Please design the can of a small 24 V solenoid; it holds the valve's inner parts and closes the magnetic path. Compressed air passes through it. 1,000 a year.

Datum: a step in the plastic cartridge body, plus toward the plug. The body's bore has moulding draft: before the step it widens from 11.7 to 11.9 mm, after it from 13.4 mm to 13.9 mm at its end, at +23 mm. A 2.7 mm round key on the step, at −Y, sets the angle. Two 2 mm radial pins at −1.8 mm, on ±X, hold the can against 55 N of air force.

Inside: a valve cap with a 7.04 mm spigot, 2.5 mm long, shouldered at −9.8 mm; pilot air released at its tip; a sliding armature, 5.4 mm; a coil, 11.4 mm across, from +0.9 to +18.7 mm, with a 2.7 mm key under its foot at −Y; a core flange, 12.24 x 2 mm, from +18.9 mm; then a 12.46 mm connector tube. The can ends at +24.9 mm under a 14.6 mm light ring.

Stainless steel 430 is magnetic and resists damp air, so it can be both can and flux path. I turn it from bar.

Round the coil the wall is 0.8 mm, between 11.6 and 13.2 mm. Its section is 31 mm², more than the 23 mm² of the solid armature, so the wall is not the bottleneck. A 5.5 mm pole bore, 6.2 mm long, guides the armature and passes flux into it from the side.

The cap's bore is 7 mm and the core's seat 12.2 mm, both for press fits. The length between their shoulders, 28.7 mm, helps set the pilot's stroke, so I hold it to ±0.02 mm.

A 1.5 mm cross hole beyond the cap's spigot lets the pilot air out. The pin holes are blind and stop short of the pole bore. One 3 mm hole at the corner between step and coil room takes both keys. The 15 mm rim covers the mouth of the body's bore and backs the light ring.

The part in OpenSCAD (millimetres):

```openscad
// Yoke. The solenoid's stainless can. It is keyed and pinned in the body; its rim is the bright ring behind the lamp.
// The brief's datum, the step in the body, is at z = 3.3 here; +z points to the plug.

$fn = 96;
eps = 0.01;

EDGE = 0.3;  // broken edges and lead-ins
FLANGE_T = 3;
BODY_END = 26.3;
PIN_Z = FLANGE_T / 2;
CROSS_PIN = 2;
CROSS_PIN_FOOT = 4;
VENT_D = 1.5;
CAP_TOP = -6.5;
CAP_SPIGOT = 7;
YOKE_SKIRT = 10;
YOKE_POLE = 11.6;
YOKE_D = 13.2;
YOKE_LAND = 13.6;
LAND_L = 5;
SLEEVE_Z = 3.3;  // the yoke's shoulder stops on the body's step, with the pin holes in line
YOKE_VENT_Z = -3.2;
POLE_BORE = 5.5;
POLE_Z = [-2, 4.2];
KEY_HOLE = 3;
KEY_FLOOR = 4.4;
KEY_Z = (SLEEVE_Z + POLE_Z[1]) / 2;
COIL_BORE = 11.6;
COIL_END = 22;
CORE_SEAT = 12.2;
YOKE_MOUTH = 12.4;
CORE_T = 2;
CORE_Z = COIL_END + 0.2;  // the core is pressed onto a shoulder; the turned lengths of yoke, cap, armature and core give the stroke
YOKE_RIM = 15;
RIM_Z = BODY_END + 0.2;
RING_Z = [28.2, 30.7];
SKIRT_Z = CORE_Z + CORE_T;

// Half section of a round piece about Z. Both lists hold [diameter, z] corners and run upward.
module half_section(outside, inside) {
    back = [for (i = [len(inside) - 1 : -1 : 0]) inside[i]];
    polygon([for (p = concat(outside, back)) [p[0] / 2, p[1]]]);
}

// Chamfered lower end of a shaft; a negative c gives the mouth of a bore.
function foot(d, z, c = EDGE) = [[d - 2 * c, z], [d, z + abs(c)]];

// Chamfered upper end of a shaft; a negative c gives the mouth of a bore.
function crown(d, z, c = EDGE) = [[d, z - abs(c)], [d - 2 * c, z]];

// Length of a drill's point.
function cone(d, angle = 118) = d / 2 / tan(angle / 2);

// A hole from z = 0 downward, with a chamfered mouth.
module drilling(d, depth, mouth = EDGE) {
    rotate_extrude()
        polygon(concat(
            [[0, eps], [0, -depth - cone(d)], [d / 2, -depth]],
            mouth > 0 ? [[d / 2, -mouth], [d / 2 + mouth, 0]] : [],
            [[d / 2 + mouth, eps]]
        ));
}

YOKE_OUT = concat(
    foot(YOKE_SKIRT, CAP_TOP),
    [[YOKE_SKIRT, POLE_Z[0]]],
    foot(YOKE_POLE, POLE_Z[0]),
    [[YOKE_POLE, SLEEVE_Z]],
    foot(YOKE_D, SLEEVE_Z, 0.2),
    [
        [YOKE_D, RIM_Z - LAND_L - 0.5],
        [YOKE_LAND, RIM_Z - LAND_L],
        [YOKE_LAND, RIM_Z],
        [YOKE_RIM, RIM_Z]
    ],
    crown(YOKE_RIM, RING_Z[0], 0.2)
);
YOKE_IN = concat(
    foot(CAP_SPIGOT, CAP_TOP, -EDGE),
    [
        [CAP_SPIGOT, POLE_Z[0]],
        [POLE_BORE, POLE_Z[0]],
        [POLE_BORE, POLE_Z[1]],
        [COIL_BORE, POLE_Z[1]],
        [COIL_BORE, CORE_Z],
        [CORE_SEAT, CORE_Z],
        [CORE_SEAT, SKIRT_Z],
        [YOKE_MOUTH, SKIRT_Z + 0.4]
    ],
    crown(YOKE_MOUTH, RING_Z[0], -EDGE)
);

module yoke() {
    difference() {
        rotate_extrude() half_section(YOKE_OUT, YOKE_IN);

        translate([0, 0, YOKE_VENT_Z])
            rotate([0, 90, 0])
                cylinder(d = VENT_D, h = YOKE_RIM, center = true);

        for (turn = [0, 180])
            rotate([0, 0, turn])
                translate([YOKE_POLE / 2, 0, PIN_Z])
                    rotate([0, 90, 0])
                        drilling(CROSS_PIN, YOKE_POLE / 2 - CROSS_PIN_FOOT);

        translate([0, -YOKE_D / 2, KEY_Z])
            rotate([90, 0, 0])
                drilling(KEY_HOLE, YOKE_D / 2 - KEY_FLOOR, mouth = 0);
    }
}

yoke();
```
